Close a finished transformer coil so that its outer turns and two of its leads stay put and insulated. Hot spots reach 125 °C.

From the coil's axis, the turns end at radius 12.54 mm. These outer turns, the outer primary, start 2 mm above the lower flange, over a margin of barrier tape as thick as they are. Two leads run up the outside: an unsleeved 0.4 mm wire at (12.74, -0.4) and a 1.5 mm sleeved one at (11.17, 7.2), which leaves past the lower flange. The flanges are 8.5 mm apart where x is 0, and widen to 8.8 mm at the coil's ±x sides. Core legs stand at radius 13.75 mm wherever y is beyond ±9.5, and the coil must not touch them. The transformer's volume is 300,000 a year, with one cover each.

Adhesive polyester tape, wound under tension on the same machine as the coil, holds the turns and insulates them in one step. It is slit to the full 8.5 mm of the narrowest place, which every turn has to pass, so that no turn shows at either flange.

Taut tape takes the convex outline round the coil and both leads, and bridges the hollows beside them. I keep the build to 0.1 mm because the room at the legs is small. Over the plain coil 1.1 mm is left. Where the tape runs from the coil across to the sleeved lead, it passes the corner of a leg at about 0.5 mm.

That lead has to get out at the bottom, so the tape's lower edge rides up 0.6 mm there. This bares only the margin, as the turns start 1.4 mm higher.

The model, in build123d:

```python
"""Cover tape. Heights count from the tips of the transformer's pins, so its lower edge is at z = 10.2."""

from math import sqrt
from build123d import *

HALF_HEIGHT = 10.3
CORE_Z = 4.3
WINDOW_HEIGHT = 11.5
BACK = HALF_HEIGHT - WINDOW_HEIGHT / 2
TUBE_D = 16.5
FLANGE, CHANNEL, CHANNEL_DRAFT = 1.2, 8.8, 0.15  # walls that phenolic fills; the channel narrows toward the slides' parting
FLANGE_Z = CORE_Z + BACK
INNER, AUXILIARY, SECONDARY, OUTER = range(4)
LAYERS = [2, 2, 2, 1]  # with one pitch for the climb, a layer is 5.4, 2, 8 and 5.4 wide
WIRE = [0.4, 0.3, 0.6, 0.4]  # bare copper
COVERED = [0.45, 0.34, 0.8, 0.45]  # over the enamel, or the secondary's triple insulation
BULK, TAPE = 1.1, 0.1  # a wound layer stands a tenth higher than its wire
BUILDS = [BULK * layers * d for layers, d in zip(LAYERS, COVERED)]
LAYER_R = [TUBE_D / 2 + sum(BUILDS[:k]) + k * TAPE for k in range(4)]
COIL_R = LAYER_R[OUTER] + BUILDS[OUTER]
COIL_Z, COIL_WIDTH = FLANGE_Z + FLANGE + CHANNEL_DRAFT, CHANNEL - 2 * CHANNEL_DRAFT
THICK_SLEEVE = (1.5, 1)
TIE_X, TIE_Y = COIL_R + WIRE[OUTER] / 2, -0.4  # where the outer primary's start crosses the margin
RETURN_R, RETURN_Y = COIL_R + THICK_SLEEVE[0] / 2, 7.2  # where its finish comes down
RETURN_X = sqrt(RETURN_R**2 - RETURN_Y**2)
EDGE_LIFT = 0.6  # the cover tape's edge rides up where that lead leaves
UP = (Align.CENTER, Align.CENTER, Align.MIN)


def round_coil(clear):
    """The outline that a taut tape takes round the outer primary and its two leads."""
    with BuildSketch() as outline:
        Circle(COIL_R + clear)
        with Locations((TIE_X, TIE_Y)):
            Circle(WIRE[OUTER] / 2 + clear)
        with Locations((RETURN_X, RETURN_Y)):
            Circle(THICK_SLEEVE[0] / 2 + clear)
        make_hull()
    return outline.sketch


wall = round_coil(TAPE) - round_coil(0)
with BuildPart() as tape:
    with BuildSketch(Plane.XY.offset(COIL_Z)):
        add(wall)
    extrude(amount=COIL_WIDTH)
    with Locations((RETURN_X, RETURN_Y, COIL_Z)):
        Cylinder(THICK_SLEEVE[0], EDGE_LIFT, align=UP, mode=Mode.SUBTRACT)

result = tape.part
```
